- Needed: three a year, for a small tracked pipe crawler.
- Purpose: keeps the two belts' lower runs apart, since the round pipe wall pushes them inward, and shields the drive motor from below.
- Datum: floor under the drive shaft; x aft, z up, mm.
- Belts: inner edges at y ±21, bodies between z 6 and 10.6 as far as x 230, then rising steadily to between z 7.1 and 11.7 at x 301, running at 40 mm/s. Each presses inward with about 40 N.
- Ahead: the motor mount's face at x 47, with a 4 mm pin standing 7 out of it at y −3.5, z 9.
- Above: the motor's underside at z 15, and a cross member at z 14 (x 195 to 300) with M3 threads at x 218 and 294 on the centreline.
- Behind: the idlers' flanges, from x 309.
- It must come off from below for motor service.
- Water, grit, temperature swings of 30 K.

Rubber belts rub along this part under 40 N, in water and without grease, so it is acetal. At three a year it is milled from plate.

It is 41 mm wide, 0.5 mm off each belt, and spans z 4 to 14, which covers the belt's whole edge and part of the cleats. The top closes to 1 mm under the motor.

Acetal grows. From the first screw forward there are 170 mm, and 170 × 0.00011 × 30 K = 0.6 mm. The front end therefore stops 1 mm short of the mount and slides on the pin in a 4.5 mm hole. The screw holes are 3.8 mm for M3.

The rear ends at x 301. That leaves room to draw the guide 6.5 mm aft, off the 6 mm of pin inside it, and then down. The screw heads sink 5.5 mm, clear of the floor.

The part in FreeCAD (millimetres):

```python
"""Belt guide. Lies between the belts' lower runs and shields the motor; its front slides on a dowel as it grows."""

import FreeCAD as App
import Part
from FreeCAD import Vector

UP = Vector(0, 0, 1)
AFT = Vector(1, 0, 0)
SIDES = (-1, 1)  # near, far
SHAFT_Z = 31
WHEEL_Y = 20.5
GUIDE_END, GUIDE_Z, GUIDE_SINK = 301, (4, 14), 5.5
FRAME_X = (41, 287)
DRIVE_Y = -3.5
MOUNT_T = 6
MOUNT_PITCH = (9, 22)
MOUNT_X = FRAME_X[0]
MOTOR_X = MOUNT_X + MOUNT_T
GUIDE_SCREWS = [(218, 0), (294, 0)]
MOUNT_DOWELS = [(DRIVE_Y, SHAFT_Z + z * MOUNT_PITCH[1]) for z in SIDES]  # the lower one runs on into the belt guide


def on_z(z, points):
    return [Vector(x, y, z) for x, y in points]


def on_x(x, points):
    return [Vector(x, y, z) for y, z in points]


def drill(shape, points, way, d, depth, blind=False):
    for p in points:
        shape = shape.cut(Part.makeCylinder(d / 2, depth, p, way))
        if blind:
            shape = shape.cut(Part.makeCone(d / 2, 0, 0.3 * d, p + way * depth, way))
    return shape


x0, (z0, z1) = MOTOR_X + 1, GUIDE_Z
guide = Part.makeBox(GUIDE_END - x0, 2 * WHEEL_Y, z1 - z0, Vector(x0, -WHEEL_Y, z0))
corners = [e for e in guide.Edges if abs(e.CenterOfMass.z - (z0 + z1) / 2) < 0.01]
guide = guide.makeFillet(6, corners)
guide = drill(guide, on_z(z0, GUIDE_SCREWS), UP, 3.8, z1 - z0)
guide = drill(guide, on_z(z0, GUIDE_SCREWS), UP, 7, GUIDE_SINK)
guide = drill(guide, on_x(x0, MOUNT_DOWELS[:1]), AFT, 4.5, 8, blind=True)

result = guide
Part.show(result)
```
